Design the piece that ties a belt buckle to the front of a prosthetic leg's socket.

Datum: an M5 stud that stands out of a flat round seat, 22 mm across, on the socket. A 15 mm washer and a nut clamp the piece there, at whatever angle suits the wearer. The buckle's bar lies 74 mm from the stud. The buckle is a roller type for 25 mm straps, made of 3.5 mm wire; its prong turns on the bar with an eye 2.2 mm wide and must swing freely. A small loop that holds the belt's free end will be sewn on between stud and buckle, centred 50 mm from the stud.

In swing the leg hangs on it with about 100 N. It lies against clothing and gets damp with sweat. We need 300 a year.

It has to follow the socket's curve, turn on one stud and wrap a bar, which suits a single strip of leather, 2.5 mm thick, cut flat and folded.

Round the stud it is an oval 47 mm wide, so the 5.5 mm hole has plenty of leather about it and the washer bears fully. It reaches 31 mm behind the stud, and a seam runs 4 mm inside its edge. Forward it narrows to 25 mm, the buckle's strap width, at 40 mm from the stud.

At 73 mm it turns round the bar with a 2.5 mm inside radius and comes back underneath, with 22 mm lying flat to be sewn to itself. That doubled length is also where the loop for the belt's end sits.

A slot 3.5 mm wide through the fold lets the prong's eye turn. Beside it 21.5 × 2.5 mm of leather carries 100 N at 1.9 MPa.

CAD program (CadQuery, mm):

```python
"""Buckle tab."""

from math import cos, radians, sin
import cadquery as cq

STUD_D = 5
LEATHER = 2.5
LOOP_R, LOOP_PINCH = 2.5, 30  # an end folded round a bar and sewn to itself
TAB_TAIL = 31
TAB_OVAL = 47
TAB_W = 25
TAB_NECK = 40
TAB_BAR = 73
TAB_RETURN = 22
PRONG_SLOT = (8, 3.5)
STITCH_IN = 4
STITCH_W = 0.6
STITCH_DEPTH = 0.3


def around(centre, radius, angle):
    """The point (x, z) at an angle from straight up, turning towards +x."""
    return centre[0] + radius * sin(radians(angle)), centre[1] + radius * cos(radians(angle))


def strap():
    """A path round a bar and back against the strap's underside."""
    inner, outer = LOOP_R, LOOP_R + LEATHER
    return (
        cq.Workplane("XZ")
        .moveTo(TAB_NECK, 0)
        .lineTo(TAB_BAR, 0)
        .threePointArc(around(bar, inner, 90), around(bar, inner, fold))
        .lineTo(*around(bend, outer, LOOP_PINCH))
        .threePointArc(around(bend, outer, LOOP_PINCH / 2), around(bend, outer, 0))
        .line(-TAB_RETURN, 0)
        .line(0, -LEATHER)
        .line(TAB_RETURN, 0)
        .threePointArc(around(bend, inner, LOOP_PINCH / 2), around(bend, inner, LOOP_PINCH))
        .lineTo(*around(bar, outer, fold))
        .threePointArc(around(bar, outer, 90), around(bar, outer, 0))
        .lineTo(TAB_NECK, LEATHER)
        .close()
        .extrude(TAB_W / 2, both=True)
    )


def tab_oval():
    return (
        cq.Workplane("XY")
        .moveTo(TAB_NECK, TAB_W / 2)
        .threePointArc((0, TAB_OVAL / 2), (7 - TAB_TAIL, 17))
        .threePointArc((-TAB_TAIL, 0), (7 - TAB_TAIL, -17))
        .threePointArc((0, -TAB_OVAL / 2), (TAB_NECK, -TAB_W / 2))
        .close()
        .extrude(LEATHER)
        .edges("|Z")
        .edges("<X")
        .fillet(10)
    )


def stitching(piece):
    """The sunk seam inside the outline of a piece's top."""
    outer, inner = (
        piece.faces(">Z")
        .wires()
        .toPending()
        .offset2D(side * STITCH_W / 2 - STITCH_IN)
        .extrude(-STITCH_DEPTH, combine=False)
        for side in (1, -1)
    )
    return outer.cut(inner)


pinch = radians(LOOP_PINCH)
fold = 180 + LOOP_PINCH
slope = (LOOP_R * (1 + cos(pinch)) - (LOOP_R + LEATHER) * (1 - cos(pinch)) - 0.05) / sin(pinch)

# centres (x, z) of the fold round the bar and of the bend back along the strap
bar = (TAB_BAR, -LOOP_R)
x, z = around(bar, 2 * LOOP_R + LEATHER, fold)
bend = (x - slope * cos(pinch), z + slope * sin(pinch))

length, width = PRONG_SLOT
back = [
    (x - length / 2 * cos(pinch), z + length / 2 * sin(pinch))
    for x, z in (around(bar, LOOP_R + depth, fold) for depth in (-0.2, 2 * LEATHER))
]
slot = [(TAB_BAR - length / 2, -LOOP_R), *back,
        (TAB_BAR + 8, -12), (TAB_BAR + 8, 6), (TAB_BAR - length / 2, 6)]
prong_slot = cq.Workplane("XZ").polyline(slot).close().extrude(width / 2, both=True)

oval = tab_oval()
seam = stitching(oval)

result = (
    oval.faces(">Z")
    .workplane(origin=(0, 0, 0))
    .hole(STUD_D + 0.5)
    .union(strap())
    .cut(prong_slot)
    .cut(seam)
)
```
